A carton gripper's moving jaw hangs from this part, which slides on two rails under the gripper's deck. Sizes count forward and sideways from the tool's vertical axis. Four carriages, each 44 mm wide, sit at 28 and 113 mm forward, 152 mm to either side; their mounting faces lie 28 mm below the deck, with four M5 threads each, 36 × 32 mm apart. The jaw plate, 760 wide and 10 thick, is welded underneath with its inner face at 108 mm, and its ribs reach out to 162. A cylinder pulls the jaw with 2.8 kN, 122 mm below the carriages, and the cartons push back 294 mm below them. The jaw must slide without binding over 100 mm. 1,500 a year.

Pull and reaction are 172 mm apart, so the jaw tips with 2.8 kN × 0.172 m = 482 N m. Carriages 85 mm apart on two rails share that as about 2.8 kN each. The plate therefore has to reach back over both rows, and I make it 168 mm long, from the tool's axis to just beyond the ribs, and 760 wide like the jaw.

It is 15 mm aluminium, laser-cut and welded to the jaw. Welding will warp it, and four carriages on a warped plate would bind. So their seats are milled 2 mm deep, and their holes drilled, only after welding and in one holding.

Each seat is 50 mm wide for a 44 mm carriage. On the left the carriages lie against the seat's outer edge, which squares the jaw. On the right they have 3 mm on both sides and settle where their rail puts them. The unmilled top clears the deck by 26 mm.

The model, in build123d:

```python
"""Jaw head."""

import math
from collections import namedtuple
from functools import cache
from build123d import *

LEAD = 0.8  # lead-in chamfer of bores and shaft ends
POINT = 0.3  # a drill's point, in diameters
Thread = namedtuple("Thread", "pitch drill clear head key sink")
METRIC = {3: Thread(0.5, 2.5, 3.4, 5.5, 2.5, 6.5), 4: Thread(0.7, 3.3, 4.5, 7, 3, 8), 5: Thread(0.8, 4.2, 5.5, 8.5, 4, 10),
          6: Thread(1, 5, 6.6, 10, 5, 11), 8: Thread(1.25, 6.8, 9, 13, 6, 15), 10: Thread(1.5, 8.5, 11, 16, 8, 18),
          12: Thread(1.75, 10.2, 13.5, 18, 10, 20), 16: Thread(2, 14, 17.5, 24, 14, 26)}
PLUG_PITCH = 1
PLUG_THREAD = 11
MIDDLE = ((0, 0),)


def top(z, at=(0, 0)):
    return Plane((*at, z), (1, 0, 0), (0, 0, 1))


def grid(xs, ys):
    return tuple((x, y) for x in xs for y in ys)


Cut = namedtuple("Cut", "kind on d depth spots core", defaults=(0, MIDDLE, 0))
PAD_CORNER = 9


@cache
def cutter(kind, d, depth, core):
    """What one feature takes away, below and just above z = 0."""
    r, over = d / 2, 9
    if kind == "pad":
        with BuildPart() as tool:
            with BuildSketch():
                RectangleRounded(d, depth, PAD_CORNER)
            extrude(amount=over)
        return tool.part
    if kind == "face":
        outline = [(core / 2, 0), (r, 0), (r, over), (core / 2, over)]
    elif kind == "spigot":
        outline = [(r - LEAD, 0), (r, -LEAD), (r, -depth), (core / 2, -depth), (core / 2, over), (r - LEAD, over)]
    elif kind == "edge":
        outline = [(r - LEAD - 0.1, 0.1), (r + 1, -LEAD - 1), (r + 1, 0.1)]
    elif kind in ("seat", "bore"):
        outline = [(0, 0.1), (r + LEAD + 0.1, 0.1), (r, -LEAD), (r, -depth), (0, -depth)]
    elif kind == "relief":
        outline = [(0, 0.1), (r, 0.1), (r, -depth), (0, -depth)]
    elif kind == "tap":
        pilot, floor = METRIC[d].drill / 2, depth + 2 * METRIC[d].pitch
        outline = [(0, 1), (r, 1), (r, -depth), (pilot, -depth), (pilot, -floor), (0, -floor - 2 * POINT * pilot)]
    elif kind == "port":
        way = r - PLUG_PITCH / 2
        outline = [(0, 1), (r, 1), (r, -PLUG_THREAD), (way, -PLUG_THREAD), (way, -depth), (0, -depth - 2 * POINT * way)]
    elif kind in ("drill", "ream"):
        floor = depth + (kind == "ream")
        outline = [(0, 1), (r, 1), (r, -floor), (0, -floor - POINT * d)]
    else:
        hole, sink = METRIC[d].clear / 2, METRIC[d].sink / 2
        mouth = {"clear": [(hole, 1)], "sunk": [(sink, 1), (sink, -core), (hole, -core)], "csk": [(1.12 * d + 0.1, 0.1), (hole, hole - 1.12 * d)]}[kind]
        outline = [(0, mouth[0][1]), *mouth, (hole, -depth - 1), (0, -depth - 1 - 2 * POINT * hole)]
    return revolved(outline)


def cutters(cuts):
    return [cut.on.location * Pos(*spot) * cutter(cut.kind, cut.d, cut.depth, cut.core) for cut in cuts.values() for spot in cut.spots]


def revolved(outline, rounds=()):
    """An outline (r, z) turned about z; rounds lists (corner's number, radius)."""
    with BuildPart() as body:
        with BuildSketch(Plane.XZ) as half:
            with BuildLine():
                Polyline(*outline, close=True)
            make_face()
            for corner, radius in rounds:
                fillet(half.vertices().sort_by_distance((*outline[corner], 0))[0], radius)
        revolve(axis=Axis.Z)
    return body.part


Panel = namedtuple("Panel", "outline holes folds windows corner", defaults=((), (), (), 0))
Sheet = namedtuple("Sheet", "t panel cuts", defaults=({},))


def oblong(x0, y0, x1, y1):
    return [(x0, y0), (x1, y0), (x1, y1), (x0, y1)]


def fold_edge(fold):
    return Pos(*fold.end) * Rot(0, 0, math.degrees(math.atan2(fold.start[1] - fold.end[1], fold.start[0] - fold.end[0])))


def panel_face(panel):
    with BuildSketch() as face:
        Polygon(*panel.outline, align=None)
        if panel.corner:
            fillet(face.vertices(), panel.corner)
        for d, places in panel.holes:
            with Locations(*places):
                Circle(d / 2, mode=Mode.SUBTRACT)
        for middle, wide, high in panel.windows:
            with Locations(middle):
                RectangleRounded(wide, high, 4, mode=Mode.SUBTRACT)
    return face.face()


def panel_solids(panel, t, place=Location()):
    yield place * Solid.extrude(panel_face(panel), (0, 0, t))
    for fold in panel.folds:
        edge, hinge = place * fold_edge(fold), 2 * t if fold.angle > 0 else -t
        section = Face(Wire.make_polygon([(x, 0, z) for x, z in oblong(0, 0, math.dist(fold.start, fold.end), t)]))
        yield edge * Solid.revolve(section, abs(fold.angle), Axis((0, 0, hinge), (fold.angle, 0, 0)))
        yield from panel_solids(fold.panel, t, edge * Pos(0, 0, hinge) * Rot(fold.angle, 0, 0) * Pos(0, 0, -hinge))


GRIP_HALF = 380
HEAD_T = 15
PAD_T = 5
CARTON = (310, 188, 190)
BACK_X = -212  # inner face of the fixed plate
JAW_X = BACK_X + CARTON[0] + 2 * PAD_T  # inner face of the moving plate
RAIL_Y = 152
CARRIAGES = (28, 113)
CARRIAGE_SCREWS = grid((-18, 18), (-16, 16))
CARRIAGE_WIDE = 44
GUIDE_SEAT = 2
SEAT_SPARE = 6
HEAD_LENGTH = JAW_X + 60
JAW_HEAD = Sheet(HEAD_T, Panel(oblong(0, -GRIP_HALF, HEAD_LENGTH, GRIP_HALF)),
                 {"carriage seats": Cut("pad", top(HEAD_T - GUIDE_SEAT), HEAD_LENGTH + 24, CARRIAGE_WIDE + SEAT_SPARE, grid((HEAD_LENGTH / 2,), (-RAIL_Y, RAIL_Y - SEAT_SPARE / 2))),
                  "carriage screws": Cut("clear", top(HEAD_T - GUIDE_SEAT), 5, HEAD_T - GUIDE_SEAT, [(x + u, y + v) for x, y in grid(CARRIAGES, (-RAIL_Y, RAIL_Y)) for u, v in CARRIAGE_SCREWS])})
sheet = JAW_HEAD

solids = list(panel_solids(sheet.panel, sheet.t))
with BuildPart() as piece:
    add(solids)
    if sheet.cuts:
        add(cutters(sheet.cuts), mode=Mode.SUBTRACT)

result = piece.part
```
